This is the face plate that carries one half of a blow mould and passes the clamp's force into a welded rib frame behind it.

From the centre of the mould face:
- Moulds are up to 1400 mm wide and 1700 mm high, weigh 2 t a half, and are fixed by M20 screws on a 280 mm grid.
- Clamping force: 1880 kN.
- Upright ribs, 30 mm thick, stand behind at ±177 and ±531 mm. Side plates, also 30 mm, end flush at ±900 mm.
- Cross ribs lie at ±400 mm, and top and bottom plates end at ±1000 mm.
- The mould face must be flat, and square to the sole on which the frame slides.
- Water may drip on it; it is painted outside the mould face.
- Needed: 80 a year.

The ribs carry the bending, so the face only has to bridge the 324 mm between them. Over a full-size mould the force is 1880 kN / (1400 x 1700) = 0.79 N/mm². A 60 mm plate then sees about 12 N/mm² (0.79 x 324² / (2 x 60²)). The thickness also gives deep threads and a stiff face, at 1.7 t.

S355 plate is flame-cut to 1800 x 2000 mm with 10 mm of stock. The mould face is milled only after the frame is welded and relieved, since welding would spoil a finished face.

The 42 M20 threads stand six across and seven up, centred. That puts every one between the ribs, so a long screw can run out behind.

Two 70 mm ports with 150 mm recesses, 20 mm deep, lie low on the face, at ±600 mm. There they clear the outer ribs by 19 mm, and their recesses still miss the threads. At ±560 mm each would overlap a rib by 21 mm, which would narrow the way through to 49 mm.

The part in build123d (millimetres):

```python
"""Platen."""

from build123d import *

def grid(du, dv, nu=2, nv=2, at=(0, 0)):
    return [(at[0] + (i - (nu - 1) / 2) * du, at[1] + (j - (nv - 1) / 2) * dv) for i in range(nu) for j in range(nv)]


UP = (0, 0, 1)
RIGHT = (1, 0, 0)
FAR = (0, 1, 0)
PLATEN_W = 1800
PLATEN_H = 2000
PLATEN_T = 60
MOULD_GRID = (280, 280, 6, 7)  # M20
CORE_PORTS = ((-600, -660), (600, -660))  # clear of the outer ribs
CUT = Mode.SUBTRACT
CENTRE = ((0, 0),)


def across(axis, at):
    """The sketch plane square to an axis. Its coordinates are (y, z) for X, (x, z) for Y and (x, y) for Z."""
    return {"X": Plane.YZ.offset(at), "Y": Plane.XZ.offset(-at), "Z": Plane.XY.offset(at)}[axis]


def push(sketch, start, end, axis, mode):
    extrude(sketch, amount=end - start, dir={"X": RIGHT, "Y": FAR, "Z": UP}[axis], mode=mode)


def block(x, y, z, mode=Mode.ADD):
    """A box; each size is (from, to), or a width about 0."""
    spans = [sorted(s) if isinstance(s, tuple) else (-s / 2, s / 2) for s in (x, y, z)]
    with Locations(tuple((a + b) / 2 for a, b in spans)):
        Box(*(b - a for a, b in spans), mode=mode)


def rod(d, start, end, at=CENTRE, axis="Z", mode=Mode.ADD):
    with BuildSketch(across(axis, start)) as rounds:
        with Locations(*at):
            Circle(d / 2)
    push(rounds.sketch, start, end, axis, mode)


def bore(d, start, end, at=CENTRE, axis="Z"):
    rod(d, start, end, at, axis, CUT)


with BuildPart() as part:
    block((0, PLATEN_T), PLATEN_W, PLATEN_H)
    bore(20, 0, PLATEN_T, grid(*MOULD_GRID), "X")
    bore(70, 0, PLATEN_T, CORE_PORTS, "X")
    bore(150, 0, 20, CORE_PORTS, "X")

result = part.part
```
